- A latch flap in a drop-out fuse. While the fuse link is whole, its tail holds the flap up. When the link melts, a spring throws the flap down 90 degrees, which frees the holder and pulls the tail out.
- Datum: the flap's 6 mm shaft; x forward, z up, in the raised position.
- Room across: 25 mm between two hubs.
- Above: a bridge joins the hubs, its flat underside at z = 10. The falling flap's back edge comes to rest against it, which ends the travel at 90 degrees.
- To be held: two round lugs, 5 mm in diameter, at x = 14, z = 10, from 9 to 12.5 mm each side of the middle. They push forward with 80 N in all. Casting error must not leave play.
- Link tail: up to 5 mm, coming down at about x = 44, running back underneath and then up round the back edge to its screw at x = -26, z = 1. It may carry 44 N at most.
- Torsion spring on the shaft: 18.3 mm long, 16.8 mm outside, 0.55 Nm. One leg presses down on the flap.
- Rain and dust; must still move after years. 20,000 a year.

The flap must be light, quick and free of rust, so it is pressed from 2 mm stainless sheet. The die folds a channel 24 mm wide, which leaves 0.5 mm to each hub and 20 mm inside for the spring. The shaft runs in 6.3 mm holes, loose enough to stay free.

Each ear ends in a tooth in front of its lug. The tooth's edge leans back by 15 degrees, so the higher the flap is raised, the further it draws the lug back. That takes up casting error.

The lean also sets the link's load. The lugs push along a line 6 mm from the shaft, which makes 0.5 Nm, and the spring adds 0.55 Nm. The tongue reaches 46 mm forward, so the tail pulls up 44 mm in front of the shaft. Where it leaves round the back edge it pulls the other way, 17 mm from the shaft. That leaves a net lever of about 27 mm, so the tail carries 39 N even without friction. The tongue's end is bent up 30 degrees and has a notch 7 mm wide and 6 mm deep that keeps the tail in place.

The part in CadQuery (millimetres):

```python
"""Flipper."""

from math import cos, radians, sin, tan
import cadquery as cq


def polar(r, angle, start=(0, 0)):
    return start[0] + r * cos(radians(angle)), start[1] + r * sin(radians(angle))


BRIDGE_Z = 10
RUNNING_HOLE = 6.3
LATCH = (14, 10)
LATCH_R = 2.5
WEDGE = 15  # the flap rises until its leaning teeth have drawn the lugs back as far as they go, whatever the play
LATCH_BITE = polar(LATCH_R, WEDGE, LATCH)
TOOTH_FOOT, TOOTH_TIP = (polar(along, 90 + WEDGE, LATCH_BITE) for along in (-13.5, 4))
FLIPPER_T, FLIPPER_W, FLIPPER_H, FLIPPER_R, FLIPPER_Z, TIP_W, TIP_ANGLE = 2, 24, 26, 2, -10, 15, 30
NOTCH_W, NOTCH_DEPTH = 7, 6  # it takes tails to 6.5
FLIPPER_EAR = [(-BRIDGE_Z, -4), (-6, 7, 6), (7, 7, 6), (7, TOOTH_FOOT[1], 2), (*TOOTH_FOOT, 2), (*TOOTH_TIP, 1.5), (22, TOOTH_TIP[1], 2), (26, -4)]
FLIPPER_PATH = [(-BRIDGE_Z, FLIPPER_Z), (28, FLIPPER_Z), polar(21, TIP_ANGLE, (28, FLIPPER_Z))]


def slab(corners, width):
    """A side outline through corners (x, z) or (x, z, radius), extruded evenly about y = 0."""
    body = cq.Workplane("XZ").polyline([c[:2] for c in corners]).close().extrude(width / 2, both=True)
    for x, z, radius in (c for c in corners if len(c) == 3):
        body = body.edges("|Y").edges(cq.selectors.NearestToPointSelector((x, 0, z))).fillet(radius)
    return body


(back, _), (front, _) = FLIPPER_EAR[0], FLIPPER_EAR[-1]
under, tip = FLIPPER_Z - FLIPPER_T, FLIPPER_PATH[-1]
bottom, top = FLIPPER_Z - FLIPPER_T / 2, FLIPPER_Z + FLIPPER_T / 2

# the channel: a web with an ear on each side
inside = (
    cq.Workplane("XY", origin=((back + front) / 2, 0, top))
    .box(front - back, FLIPPER_W - 2 * FLIPPER_T, FLIPPER_H, centered=(True, True, False))
    .edges("|X and <Z").fillet(FLIPPER_R)
)
flipper = (
    cq.Workplane("XY", origin=((back + front) / 2, 0, bottom))
    .box(front - back, FLIPPER_W, FLIPPER_H, centered=(True, True, False))
    .edges("|X and <Z").fillet(FLIPPER_R + FLIPPER_T)
    .cut(inside)
    .intersect(slab([(back, under), *FLIPPER_EAR, (front, under)], FLIPPER_W))
)

# the bent tip
bend = FLIPPER_PATH[1][0]
miter = FLIPPER_T / 2 * tan(radians(TIP_ANGLE / 2))
tongue = slab(
    [
        (back, bottom),
        (bend + miter, bottom, FLIPPER_R + FLIPPER_T),
        polar(FLIPPER_T / 2, TIP_ANGLE - 90, tip),
        polar(FLIPPER_T / 2, TIP_ANGLE + 90, tip),
        (bend - miter, top, FLIPPER_R),
        (back, top),
    ],
    TIP_W,
)

# the tail runs in this notch
along, up = polar(1, TIP_ANGLE), polar(1, TIP_ANGLE + 90)
notch = (
    cq.Workplane(cq.Plane(origin=(tip[0], 0, tip[1]), xDir=(along[0], 0, along[1]), normal=(up[0], 0, up[1])))
    .slot2D(2 * NOTCH_DEPTH, NOTCH_W)
    .extrude(FLIPPER_T, both=True)
)
running_hole = cq.Workplane("XZ").circle(RUNNING_HOLE / 2).extrude(FLIPPER_W, both=True)

result = flipper.union(tongue).cut(notch).cut(running_hole)
```
